- Throws up to 15 g of pet treats, 6 to 13 mm, out of a barrel. It runs dry among crumbs; light weight means a longer throw.
- Datum: the barrel's left inner face, mouth and floor; x right, y back, z up.
- Barrel: 25 wide, 30.3 high, rear wall at y 62. Its left wall is 2 thick and 27.75 high. Treats drop in through the roof at y 3.5 to 29.9.
- Left of that wall, a 4 mm crank pin (x -8.6 to -2.6) circles at R17.5 about y 26, z 21, and pulls it back.
- A catch there, x -12.1 to -4.7, must hold it at pulls of 20, 25 and 30. Its nose faces back at y 49.5, tip at z 18.3, and lifts about y 36, z 21.
- Spring: bore 9.6, axis x 9.5, z 15; 5.6 N at most.
- Rubber stop: face at y 13.5, x -7.7 to -2.7, z 22.8 to 30.3; blow 72 N.
- 60,000 a year.

Treats and drive lie on two sides of one wall, so the plunger straddles it: a box in the barrel, an outrigger beyond, and a 2 mm roof joining them over the top. The wall guides it, with 0.15 mm a side. I mould it in acetal, which slides dry; a slide forms the box's inside.

The face rests at y 10, so even the 20 mm pull brings it to y 30, just behind the inlet. The box is open below and behind, which saves weight and lets crumbs out. A ribbed post, 8.8 mm wide, guides the spring.

The outrigger's flange, 2.5 mm thick, takes the crank pin and meets the rubber stop. The blow's 72 N, some 5 mm off the joining roof, bends that 17.5 mm long strip in its plane to about 4 MPa.

Three teeth, 1.5 mm high, face forward at y 19.5, 24.5 and 29.5. Each stands 0.9 mm above the one behind, so a lifted catch clears those still to pass.

The model, in CadQuery:

```python
"""Plunger. A box that fills the barrel and, beyond the rail, an outrigger with the crank's flange and the sear's teeth.

The rail is the barrel's left wall. Its face in the barrel, the brief's x 0, lies at x = 23 here; y and z are the brief's.
"""

from math import radians, tan
import cadquery as cq

WALL = 2
DRAFT = 0.5
ROOT_R = 0.8
RIB_R = 0.5  # roots of ribs and bosses
SHUT_OFF = 3.5  # lean of the edges along which the halves of a mould shut on each other
BARREL_X = 35.5
BARREL_W = 25
BOX_L = 64
BARREL_L = BARREL_X - BARREL_W / 2
BARREL_R = BARREL_X + BARREL_W / 2
CRANK_BAY = (10.4, BARREL_L - WALL)
PISTON_X, PISTON_Y, PISTON_Z = (BARREL_L + 0.15, BARREL_R - 0.4), (10, 31), (0.2, 30.05)  # at rest its roof covers most of the inlet
PADDLE_T, PISTON_WALL, PISTON_ROOF = 2.5, 1.75, 2
PISTON_LEAD = 0.8  # chamfers that lead the plunger past the joint in the barrel's wall, and its post into the spring
FLANGE_X, FLANGE_Y, FLANGE_FOOT, WEB_X = (15.2, CRANK_BAY[1] - 0.15), (13.5, 16), 1, 19  # the crank pulls on this flange, and it strikes the bumper
PULLS = (20, 25, 30)
LEDGE_Z, TOOTH_FLOOR, TOOTH_H, TOOTH_STEP, TOOTH_CREST, TOOTH_RAMP = 16.8, 18.3, 1.5, 0.9, 0.5, 40
SPRING_AT = (32.5, PISTON_Y[0] + PADDLE_T, 15)  # in line with the centre of mass of plunger and portion
POST_W = 8.8
POST_T = 1.8
POST_L = 14
SEAR_Y = 36
NOSE_R = 13.5


def rect(x0, x1, y0, y1, radius=0):
    sketch = cq.Sketch().push([((x0 + x1) / 2, (y0 + y1) / 2)]).rect(abs(x1 - x0), abs(y1 - y0)).reset()
    if radius:
        sketch = sketch.vertices().fillet(radius).reset()
    return sketch


def drafted(sketch, z0, z1, draft=DRAFT):
    """Extrudes the sketch from z0, where it has its size, to z1, where it is smaller by the draft."""
    feature = cq.Workplane("XY").placeSketch(sketch).extrude(abs(z1 - z0), taper=draft)
    return (feature if z1 > z0 else feature.mirror("XY")).translate((0, 0, z0))


def outrigger_block():
    return drafted(rect(*FLANGE_X, FLANGE_Y[0], PISTON_Y[1]), PISTON_Z[1], FLANGE_FOOT)


def plug_flanks():
    """The open side of the lane over the teeth. It bevels the lane's two upright edges more and more toward the roof, so that they lean."""
    (x0, y0), (x1, y1) = (FLANGE_X[0], FLANGE_Y[1]), (WEB_X - 0.1, PISTON_Y[1])
    plan = cq.Sketch().polygon(
        [
            (x0 - 1, y0 - 1),
            (x0 + 2, y0 + 2),
            (x0 + 2, y1 - x1 + x0 + 2),
            (x1 + 1, y1 + 1),
            (x0 - 1, y1 + 1),
            (x0 - 1, y0 - 1),
        ]
    )
    return drafted(plan, TOOTH_FLOOR, PISTON_Z[1], draft=-SHUT_OFF)


(left, right), (front, rear), (bottom, top) = PISTON_X, PISTON_Y, PISTON_Z
x, seat, z = SPRING_AT

lane = rect(0, WEB_X, FLANGE_Y[1], BOX_L, RIB_R)
outrigger = (
    outrigger_block()
    .cut(drafted(lane, TOOTH_FLOOR, top, -DRAFT))
    .cut(plug_flanks())
    .cut(drafted(lane, LEDGE_Z, 0, -DRAFT))
)
for k, pull in enumerate(PULLS):
    face, floor = SEAR_Y + NOSE_R - pull, TOOTH_FLOOR + k * TOOTH_STEP
    crest = floor + TOOTH_H
    foot = face + TOOTH_CREST + (crest - LEDGE_Z) / tan(radians(TOOTH_RAMP))
    tooth = (
        cq.Workplane("YZ")
        .polyline(
            [
                (FLANGE_Y[0], LEDGE_Z),
                (foot, LEDGE_Z),
                (face + TOOTH_CREST, crest),
                (face, crest),
                (face, floor),
                (FLANGE_Y[0], floor),
            ]
        )
        .close()
        .extrude(FLANGE_X[1])
    )
    outrigger = outrigger.union(tooth)
outrigger = outrigger.intersect(outrigger_block())
# under the teeth, the web is a gusset
outrigger = outrigger.cut(
    cq.Workplane("YZ").polyline([(FLANGE_Y[1] + 1, 0), (rear, 0), (rear, LEDGE_Z - 1)]).close().extrude(left)
)

post = drafted(cq.Sketch().rect(POST_W, POST_T), 0, POST_L, draft=1).union(
    drafted(cq.Sketch().rect(POST_T, POST_W), 0, POST_L, draft=1)
)
post = post.faces(">Z").edges().filter(lambda edge: edge.Length() < POST_T).chamfer(PISTON_LEAD)

# its inside, along z from the spring's seat, round the spring's post
room = (
    drafted(rect(left + PISTON_WALL - x, right - PISTON_WALL - x, z - top + PISTON_ROOF, z + 1), rear - seat, 0)
    .edges("not >Z")
    .fillet(ROOT_R)
    .cut(post)
)

plan = rect(left, right, front, rear).vertices("<Y").chamfer(PISTON_LEAD).reset()
part = (
    drafted(plan, top, bottom)
    .union(drafted(rect(FLANGE_X[1] - 1, left + 1, FLANGE_Y[0], rear), top, top - PISTON_ROOF))  # its roof runs on over the rail
    .union(outrigger)
)
part = part.edges("|Y").filter(lambda edge: abs(edge.Center().z - (top - PISTON_ROOF)) < 0.01).fillet(RIB_R)

behind = (
    part.edges(cq.selectors.BoxSelector((WEB_X + 1, rear - 0.5, bottom - 0.1), (right + 0.1, rear + 0.1, top + 0.1), boundingbox=True)).vals()
    + part.faces(">Z").edges(">Y").vals()
)
along = part.faces("<Z").edges("|Y").vals() + part.faces(">Z").edges(">X").vals()
part = part.newObject(behind + along).fillet(ROOT_R)  # these edges run in the housing's round corners
part = part.cut(room.rotate((0, 0, 0), (1, 0, 0), -90).translate((x, seat, z)))

result = part
```
